The rotating steel can of a small outrunner is only 0.6 mm thick and open at its lower end. Design the part that keeps this end round and lets the cooling air out beneath it. Heights count from the can's lower edge.

- Can: 36.3 mm bore, 37.5 mm outside.
- Magnets start 4.7 mm above the edge.
- The fixed windings reach down to 2.2 mm above it, within a diameter of 31 mm.
- The motor's fixed flange lies 6.2 mm below the edge and must never be touched.
- Air enters the motor through about 115 mm² and needs at least as much to leave.
- Speed: up to 10,000 rpm, balanced.
- Rain, dust and occasional knocks from the side.
- Quantity: 600 a year.

A thin can needs a stiff hoop at its mouth, but the air needs a gap below. I give the ring a height of 4.8 mm under the can, which leaves 6.2 − 4.8 = 1.4 mm to the flange. Round the 35.2 mm bore, that slit has π × 35.2 × 1.4 = 155 mm², more than the inlet.

A 2 mm spigot of 36.26 mm enters the can, with 0.02 mm a side for adhesive. It ends 2.7 mm below the magnets. The bore clears the windings by 2.1 mm a side. Below the can the wall is 1.15 mm, nearly twice the can's own, and flush with it outside.

Aluminium 6061 is enough because no flux has to pass here, and it keeps the spinning mass low. Turning makes spigot and bore concentric, which helps the balance. The lower outer edge has a 0.3 mm chamfer.

CAD program (CadQuery, mm):

```python
"""Can ring. Keeps the open end of the can round. Here z counts from the ring's lower face, 4.8 mm below the can's edge."""

import cadquery as cq

LEAD = 0.3                                  # chamfer of the lower outer edge
MOTOR_D = 37.5
GLUE = 0.04
CAN_BORE = 36.3
RING_H, RING_BORE, SPIGOT_H = 4.8, 35.2, 2                  # cooling air leaves by the slit under the ring

SPIGOT_R = (CAN_BORE - GLUE) / 2
# half the section of the ring, as (radius, z)
RING_SECTION = [(RING_BORE / 2, 0), (MOTOR_D / 2 - LEAD, 0), (MOTOR_D / 2, LEAD), (MOTOR_D / 2, RING_H), (SPIGOT_R, RING_H),
                (SPIGOT_R, RING_H + SPIGOT_H - 0.2), (SPIGOT_R - 0.2, RING_H + SPIGOT_H), (RING_BORE / 2, RING_H + SPIGOT_H)]

ring = cq.Workplane("XZ").polyline(RING_SECTION).close().revolve(360, (0, 0), (0, 1))

result = ring
```
